A desktop 3D printer's frame needs an upright at each front corner, 240 a year. Measured up from the bottom plate it stands on, the post ends flush with the frame's top at 235 mm; floor and deck leave it a corner notch 35.5 mm square. An M6 screw comes up through a rubber foot and the plate into its lower end, and a cap with a 5 mm peg closes the top. On its inner face it meets the front cross member's threaded end (M6, axis at 17.5 mm) and a rod block (M5 thread, 217.5 mm). A side cover takes an M3 screw in its outer face at 117 mm. A drive belt pulls the block rearward with 24 N at 213 mm. The screws of these two joints must go in from outside, where the cover will hide them.

Sawn 35 mm aluminium profile suits this: a hollow section with a round core that takes M6 at the foot and the cap's peg at the top, with no welding or brackets. It is cut to 235 mm and drilled in a jig.

For the two joints, a 10.5 mm hole passes the screw head through the outer wall and the core, and the head bears on the inner wall, which a land thickens to 4 mm. Clamping across the whole hollow section would squeeze it; here only solid metal is clamped. The cover's M3 thread is cut in the outer face's land, because the 1.8 mm wall alone would hold only three threads.

If the post took the whole belt pull alone, the moment at its foot would be 24 N x 213 mm = 5.1 N m. The outer walls have a section modulus of about 2500 mm³, so the stress is 2 MPa and the top moves about 0.03 mm.

The part in build123d (millimetres):

```python
"""Front post. Here z counts from under the rubber foot, 8 mm below the post's lower end; the outer face looks to +x."""

import math
from collections import namedtuple
from build123d import *

PX = (1, 0, 0)
NX = (-1, 0, 0)
PY = (0, 1, 0)
UP = (0, 0, 1)
CUT = Mode.SUBTRACT
PITCH = {2: 0.4, 3: 0.5, 4: 0.7, 5: 0.8, 6: 1}
CLEAR = {2: 2.4, 3: 3.4, 4: 4.5, 5: 5.5, 6: 6.6}
POINT = 0.3  # a drill's point, in diameters
PROFILE, PROFILE_R, PROFILE_WALL = 35, 2, 1.8
LAND_W, LAND_T, WEB, CORE_D = 9, 4, 1.4, 10  # screw lands, diagonal webs and M6 core
SHEET = 1.5
FOOT_H = 6.5
FRAME_Z = FOOT_H + SHEET
FRAME_TOP = 243
LOW_Z = FRAME_Z + PROFILE / 2
TOP_Z = FRAME_TOP - PROFILE / 2
POST_SCREW_Z = 125
ACCESS = 10.5  # the frame screws go in through these holes, which the panels cover
Bore = namedtuple("Bore", "at along d depth tap thread sink ream", defaults=(0, 0, 0, 0))


def tapped(at, along, size, thread, depth=None, sink=0):
    return Bore(at, along, size - PITCH[size], depth or thread + 4 * PITCH[size], size, thread, sink)


def aim(at, along):
    """The place of a screw, or of a hole, that goes in along that direction."""
    return Location(Plane(origin=at, x_dir=PY if abs(along[0]) > 0.9 else PX, z_dir=-Vector(along)))


def turned(outline, plane=Plane.XZ):
    """Revolves an outline of (radius, z) about z."""
    with BuildSketch(plane) as section:
        Polygon(*outline, align=None)
    return Solid.revolve(section.sketch.face(), 360, Axis.Z)


def drill(bores):
    tools = []
    for b in bores:
        r = (b.tap or b.ream or b.d) / 2
        mouth = [(b.sink / 2, 0), (r, r - b.sink / 2)] if b.sink else [(r, 0)]
        full = b.thread if b.tap else b.depth - 0.5 if b.ream else b.depth
        step = [(r, -full), (b.d / 2, -full)] if r > b.d / 2 else []
        tools.append(aim(b.at, b.along) * turned([(0, 0), *mouth, *step, (b.d / 2, -b.depth), (0, -b.depth - POINT * b.d)]))
    add(tools, mode=CUT)


def profile_section():
    """Smooth 35 x 35 extrusion: a screw land behind each face, an M6 core on four diagonal webs."""
    with BuildSketch() as section:
        RectangleRounded(PROFILE, PROFILE, PROFILE_R)
        Rectangle(PROFILE - 2 * PROFILE_WALL, PROFILE - 2 * PROFILE_WALL, mode=CUT)
        with PolarLocations((PROFILE - LAND_T) / 2, 4):
            Rectangle(LAND_T, LAND_W)
        for angle in (45, -45):
            Rectangle((PROFILE - PROFILE_WALL) * math.sqrt(2) - WEB, WEB, rotation=angle)
        Circle(CORE_D / 2)
        Circle((6 - PITCH[6]) / 2, mode=CUT)
    return section.sketch


def land(at, along, size=3):
    """A thread through the land of the face that lies against that direction."""
    return tapped(tuple(Vector(at) - Vector(along) * PROFILE / 2), along, size, LAND_T + 2 * PITCH[size], LAND_T + 3.5)


def across(at, along, d):
    return Bore(tuple(Vector(at) - Vector(along) * PROFILE / 2), along, d, PROFILE + 1)


def core(at, along, thread=14):
    return tapped(at, along, 6, thread)


def bolt_way(at, along, size):
    """The head passes the near wall and the core, and bears on the land of the far wall."""
    way = across(at, along, CLEAR[size])
    return [way._replace(d=ACCESS, depth=PROFILE - LAND_T - 4), way]


FRONT_POST_HOLES = [core((0, 0, FRAME_Z), UP, 10), *bolt_way((0, 0, LOW_Z), NX, 6), *bolt_way((0, 0, TOP_Z), NX, 5), land((0, 0, POST_SCREW_Z), NX)]
POST_SPAN = ("Z", FRAME_Z, FRAME_TOP)
span = POST_SPAN
holes = FRONT_POST_HOLES

axis, start, end = span
with BuildPart() as part:
    extrude({"X": Plane.YZ, "Y": Plane.ZX, "Z": Plane.XY}[axis].offset(start) * profile_section(), end - start)
    drill(holes)

result = part.part
```
